A wall is needed between a drone's avionics and its parachute bay. Heights are from the ground line, widths from the centreline.
- Fuselage here: foam, 5 mm wall, about 107 mm wide outside, its underside at 21 mm. The hatch opening begins at 112 mm.
- Three decks end at the wall and are to be held square by it: avionics tray (78 to 80 mm high), latch bar (96 to 100), parachute floor (58 to 60). Their tabs are 8 mm wide, at 42, 40 and 32 mm either side.
- A release unit 66 mm wide stands on the latch bar, at 100 mm; its servo hangs down to 87 mm ahead of the bar. The unit is lifted 15 mm, then withdrawn aft past the wall.
- Reinforcing strips 10 mm high pass fore and aft at 88 mm, from 45 mm outward.
- Leads to the tail pass below the floor.
- The hatch's side walls, 4 mm thick, need locating sideways.
- The packed parachute, 0.16 kg, pushes forward with about 6 N at 4 g.
- 300 a year.

This wall doubles as an assembly jig, so accuracy of outline matters more than strength. Laser-cut 2 mm plywood gives it with no tool.

Six slots, 0.2 mm larger than the deck tabs, set tray, latch bar and floor at their heights before the unit goes into the fuselage. The outer edge sits 2 mm deep in the foam wall, which carries the parachute's push along the sides and the bottom.

Above the hatch opening two ears rise to 117 mm. They stand 0.4 mm inside the hatch's side walls and stop it moving sideways, yet leave it free to lift. Between them the wall is cut away from 100 mm up, 69 mm wide, so the release unit, once lifted 15 mm, comes out aft with 2 mm to spare under its servo.

A 62 × 22 mm window under the floor passes the tail leads. Notches 10.8 mm high at the edges let the strips run through unbroken. Three 16 mm holes lie between the floor and the latch bar.

The model, in FreeCAD:

```python
"""Bulkhead. The front wall of the parachute's bay; it jigs the tray, the latch bar and the floor.
Drawn flat: X runs across from the centreline, Y up from the ground line and Z forward. In the functions y runs aft and z up."""

import math
import FreeCAD as App
import Part
from FreeCAD import Vector

FUSELAGE = [(-270, 2, 106, 110, 108, 0.15), (-269.5, 8, 100, 116, 108, 0.15), (-268, 15, 92, 123, 107, 0.15), (-261, 26, 79, 134, 106, 0.15),
            (-245, 39, 62, 146, 105, 0.15), (-215, 52, 44, 159, 103, 0.18), (-170, 62, 27, 170, 101, 0.25), (-110, 68, 15, 176, 100, 0.38), (-40, 70, 10, 177, 100, 0.53),
            (60, 70, 10, 174, 100, 0.53), (165, 69, 10, 168, 100, 0.53), (270, 58, 17, 157, 98, 0.45), (380, 45, 30, 142, 94, 0.38),
            (480, 35, 44, 127, 89, 0.3), (560, 30, 52, 116, 85, 0.25), (640, 23, 58, 102, 81, 0.2), (678, 17, 62, 93, 78, 0.2),
            (690, 10, 69, 85, 77, 0.2)]
CROWN, BILGE = 2.2, 2.2  # fullness above and below the widest line
WALL, GROOVE_SKIN = 5, 3  # foam wall, and the foam left outside a plate's groove
SILL = 128
NOSE_SILL = 117
CHUTE_SILL = 112
SEAM = 0.6
GLUE = 0.1
SLIP = 0.4
BROW_Y = -236
HATCH_WALL = 4
TONGUE_PLAY = 0.2
PLY = 2
PLATES = {"battery": (-230, 62, 77, 3), "camera": (84, 166, 45, 2), "tray": (192, 306, 78, 2), "latch": (292, 306, 96, 4), "floor": (308, 440, 58, 2),
          "nose rim": (BROW_Y + 1, 15, NOSE_SILL - 2, 2), "rim": (20, 256, SILL - 2, 2), "bar": (440, 450, CHUTE_SILL + PLY + TONGUE_PLAY, 2)}
TAB_W = 8
TAB_X = {"tray": 42, "latch": 40, "floor": 32}
TAIL_DOUBLER_Z = 88
TAIL_DOUBLER_H = 10
BULKHEAD_Y, BULKHEAD_T, EAR_H = 306, 2, 5
FRAME_Y = 440
BAY = [(BULKHEAD_Y + BULKHEAD_T, 45), (FRAME_Y, 27.5)]  # y, half width: the parachute's bay has plumb walls and no overhang
SEAT_W = 66


def between(rows, at):
    """The row at that place, straight between its neighbours."""
    a, b = next(((a, b) for a, b in zip(rows, rows[1:]) if at <= b[0]), rows[-2:])
    return tuple(u + (v - u) * (at - a[0]) / (b[0] - a[0]) for u, v in zip(a, b))


def even(rows, count):
    """Rows at even steps on curves that pass through the given ones and never overshoot them."""
    steps = [math.hypot(b[0] - a[0], 3 * max(abs(v - u) for u, v in zip(a[1:4], b[1:4]))) for a, b in zip(rows, rows[1:])]
    rates = [[(v - u) / h for u, v in zip(a, b)] for a, b, h in zip(rows, rows[1:], steps)]
    slopes = [rates[0], *([2 * p * q / (p + q) if p * q > 0 else 0 for p, q in zip(a, b)] for a, b in zip(rates, rates[1:])), rates[-1]]
    out = []
    for i in range(count):
        s, k = i * sum(steps) / (count - 1), 0
        while k < len(steps) - 1 and s > steps[k]:
            s, k = s - steps[k], k + 1
        t, h = s / steps[k], steps[k]
        out.append(tuple((1 + 2 * t) * (1 - t) ** 2 * a + t * (1 - t) ** 2 * h * p + t * t * (3 - 2 * t) * b + t * t * (t - 1) * h * q
                         for a, b, p, q in zip(rows[k], rows[k + 1], slopes[k], slopes[k + 1])))
    return out


def pod_points(half, keel, spine, mid, flat=0.1):
    """Half a section as (x, z), from the edge of the flat belly to the spine."""
    turns = [math.radians(15 * k) for k in range(6)]
    low = [(half * (flat + (1 - flat) * math.sin(t) ** (2 / BILGE)), mid - (mid - keel) * math.cos(t) ** (2 / BILGE)) for t in turns]
    return low + [(half * math.cos(t) ** (2 / CROWN), mid + (spine - mid) * math.sin(t) ** (2 / CROWN)) for t in turns] + [(0, spine)]


def both_sides(points):
    return points + [(-x, z) for x, z in points[::-1] if x]


FAIR_LINES = even(FUSELAGE, 400)


def hull_row(y, wall=0):
    """The fuselage's row at y, that far under the skin."""
    a, row, b = (between(FAIR_LINES, y + k) for k in (-1, 0, 1))
    half, keel, spine = (row[i] + way * wall * math.hypot(1, (b[i] - a[i]) / 2) for i, way in ((1, -1), (2, 1), (3, -1)))
    return y, half, keel, spine, *row[4:]


def half_width(y, z, wall):
    _, half, keel, spine, mid, flat = hull_row(y, wall)
    if z >= mid:
        return half * (1 - ((z - mid) / (spine - mid)) ** CROWN) ** (1 / CROWN)
    return half * (flat + (1 - flat) * (1 - ((mid - z) / (mid - keel)) ** BILGE) ** (1 / BILGE))


def top(plate):
    return sum(PLATES[plate][2:])


def bulkhead_outline():
    """It lies in a groove up to the sill; above that its ears locate the parachute hatch."""
    y = BULKHEAD_Y + BULKHEAD_T
    points = pod_points(*hull_row(y, GROOVE_SKIN)[1:])[:7]
    ears = [(half_width(y, z, HATCH_WALL + SLIP), z) for z in (CHUTE_SILL - SEAM, CHUTE_SILL + EAR_H)]
    outline = [Vector(x, z, 0) for x, z in both_sides([*points, (half_width(y, CHUTE_SILL, GROOVE_SKIN), CHUTE_SILL - SEAM), *ears])]
    return Part.Face(Part.makePolygon(outline + outline[:1]))


def block(x, y, width, height, radius=0):
    """A block as thick as the bulkhead, centred on (x, y), with its upright edges rounded."""
    shape = Part.makeBox(width, height, BULKHEAD_T, Vector(x - width / 2, y - height / 2, 0))
    if radius:
        shape = shape.makeFillet(radius, [e for e in shape.Edges if e.BoundBox.ZLength > BULKHEAD_T / 2])
    return shape


cuts = [block(0, 41, 62, 22, 8)]  # leads to the tail
cuts += [Part.makeCylinder(8, BULKHEAD_T, Vector(x, 78, 0)) for x in (-21, 0, 21)]
cuts.append(block(0, top("latch") + 20, SEAT_W + 3, 40, 3))  # the latch comes out this way
for plate, tab_x in TAB_X.items():
    _, _, z, t = PLATES[plate]
    for x, y in both_sides([(tab_x, z + t / 2)]):
        cuts.append(block(x, y, TAB_W + 2 * GLUE, t + 2 * GLUE))
for x, y in both_sides([(BAY[0][1] + WALL, TAIL_DOUBLER_Z)]):
    cuts.append(block(x, y, 2 * (WALL + SLIP), TAIL_DOUBLER_H + 2 * SLIP))  # the tail doublers pass here

result = bulkhead_outline().extrude(Vector(0, 0, BULKHEAD_T)).cut(cuts).removeSplitter()
Part.show(result)
```
